The roof of a racing quadcopter ties four posts together and shields the camera below it. Measured from the craft's centre, nose toward -y, the posts take M3 screws at (±15, -30) and (±10, 30). Two camera cheeks, 2 mm thick, reach up at x = ±10.5 with tabs 4 mm long and 1.8 mm tall, centred on y = -23. The camera turns about an axis at y = -36, 10.35 mm below the roof; its 12 mm lens reaches 10.4 mm forward of that axis and must tilt freely from 20 to 60 degrees up. A soft fin with a 1.3 mm foot sits on top, held from below by 2.9 mm screws at (0, -8) and (0, 14). The foot's front edge zigzags through (0, -27.6), (±6, -23.4) and (±11, -26.6), with rounded corners, and the foot has 2.4 mm holes for cable ties at (±6.4, -13.5) and (±6, 19). Behind the rear posts an antenna holder rises past the roof, inside a circle of 13.5 mm radius about (0, 45.8). Tumbles push the front edge rearward with 100 N. Make 500 a year.

The front edge takes the blows; the rest ties the posts and carries the fin. So I rout the plate from 3.5 mm phenolic laminate and leave full thickness only at the front. Behind it, a seat is milled down to 2 mm. The 1.5 mm step locates the fin's foot, which then lies 0.2 mm below the front surface. The step's root has a 0.38 mm radius, so that it is no sharp notch.

A notch in the front edge gives the lens room to tilt up, between two prongs above the cheeks. A tooth in the middle of the notch stops the lens at 80 degrees, well past the range needed.

The cheek slots are 4.1 x 2.3 mm with drilled corners. Screw holes are 3.2 mm. Between the post pairs the plate narrows to save weight, with four 2.4 mm holes for cable ties. The hollow rear edge clears the antenna holder by at least 1.8 mm.

The part in CadQuery (millimetres):

```python
"""Top plate."""

import math
import cadquery as cq

PLATE_T = 2
TOP_T = 3.5  # at the brow over the camera; behind it the plate is milled down to PLATE_T
FRONT_POST = (15, -30)
REAR_POST = (10, 30)
M3_CLEAR = 3.2
LEAD_IN = 0.3
RELIEF_D, RELIEF_INSET = 1.2, 0.35  # drilled corners of the slots
PLATE_CHAMFER = 0.3
TOP_OUTLINE = [(0, -32.5, 3), (6.6, -27.6, 1.6), (8.4, -41, 1), (12.2, -39.8, 2), (18.9, -29.8, 4), (8.1, -9.5, 30), (7.6, 14, 34),
               (13.8, 28.5, 8), (12.2, 36.2, 0.4), (5.5, 30, 4)]
BROW_EDGE = [(0, -28, 5), (6, -23.8, 4), (11, -27, 4)]  # the step that locates the fin
BROW_RUN_OUT, SEAT_END_Y = (21, -18.5), 40
BROW_ROOT_R = 0.38  # so that the step is no notch
TIE_HOLES, TIE_HOLE_D = [(6.4, -13.5), (6, 19)], 2.4  # for 1.8 mm cable ties
FIN_SCREWS_Y = (-8, 14)
CAMERA_W = 19  # standard micro camera
CHEEK_T = 2
SHEET_PLAY = 0.3  # half on each side of a tab, for the sheet's thickness and the camera's width
TAB_PLAY = 0.1  # along a tab
SLOT_W = CHEEK_T + SHEET_PLAY
SLOT_X = (CAMERA_W + CHEEK_T) / 2
HEAD_TAB_Y, HEAD_TAB_L = -23, 4


def both_sides(*points):
    return [(side * x, y) for x, y in points for side in (1, -1)]


def symmetric(half):
    """The corners of a whole outline from those of its right half."""
    return half + [(-x, y, r) for x, y, r in reversed(half) if x]


def outline(workplane, corners):
    """A closed wire of straight lines from corner to corner, each corner rounded by its own radius."""
    for i, (x, y, r) in enumerate(corners):
        before, after = corners[i - 1], corners[(i + 1) % len(corners)]
        at = cq.Vector(x, y)
        a, b = (cq.Vector(before[:2]) - at).normalized(), (cq.Vector(after[:2]) - at).normalized()
        half = math.acos(a.dot(b)) / 2
        start, end = at + a * (r / math.tan(half)), at + b * (r / math.tan(half))
        middle = at + (a + b).normalized() * (r / math.sin(half) - r)
        workplane = workplane.lineTo(start.x, start.y) if i else workplane.moveTo(start.x, start.y)
        if r:
            workplane = workplane.threePointArc((middle.x, middle.y), (end.x, end.y))
    return workplane.close()


POSTS = both_sides(FRONT_POST, REAR_POST)
FIN_SCREWS = [(0, y) for y in FIN_SCREWS_Y]
CLEAR_MOUTH_D = M3_CLEAR + 2 * LEAD_IN
TOP_SCREWS = [(x, y, TOP_T if y < 0 else PLATE_T) for x, y in POSTS]
TOP_CORNERS = symmetric(TOP_OUTLINE)
FIN_SEAT_CORNERS = symmetric([*BROW_EDGE, (*BROW_RUN_OUT, 0), (BROW_RUN_OUT[0], SEAT_END_Y, 0)])


def slot_reliefs(y, tab_length):
    """Where the corners of both cheeks' slots are drilled."""
    dx, dy = SLOT_W / 2 - RELIEF_INSET, (tab_length + TAB_PLAY) / 2 - RELIEF_INSET
    return both_sides(*[(SLOT_X + i * dx, y + j * dy) for i in (-1, 1) for j in (-1, 1)])


seat = (
    outline(cq.Workplane("XY", origin=(0, 0, PLATE_T)), FIN_SEAT_CORNERS)
    .extrude(TOP_T)
    .faces("<Z").edges().fillet(BROW_ROOT_R)
)
part = (
    outline(cq.Workplane("XY"), TOP_CORNERS)
    .extrude(TOP_T)
    .faces(">Z").edges().chamfer(PLATE_CHAMFER)
    .cut(seat)
    .pushPoints(both_sides((SLOT_X, HEAD_TAB_Y)))
    .rect(SLOT_W, HEAD_TAB_L + TAB_PLAY)
    .cutBlind(TOP_T)
    .pushPoints(TOP_SCREWS)
    .cskHole(M3_CLEAR, CLEAR_MOUTH_D, 90, depth=TOP_T)
)
for places, d in ((FIN_SCREWS, M3_CLEAR), (both_sides(*TIE_HOLES), TIE_HOLE_D), (slot_reliefs(HEAD_TAB_Y, HEAD_TAB_L), RELIEF_D)):
    part = part.pushPoints(places).circle(d / 2).cutBlind(TOP_T)

result = part
```
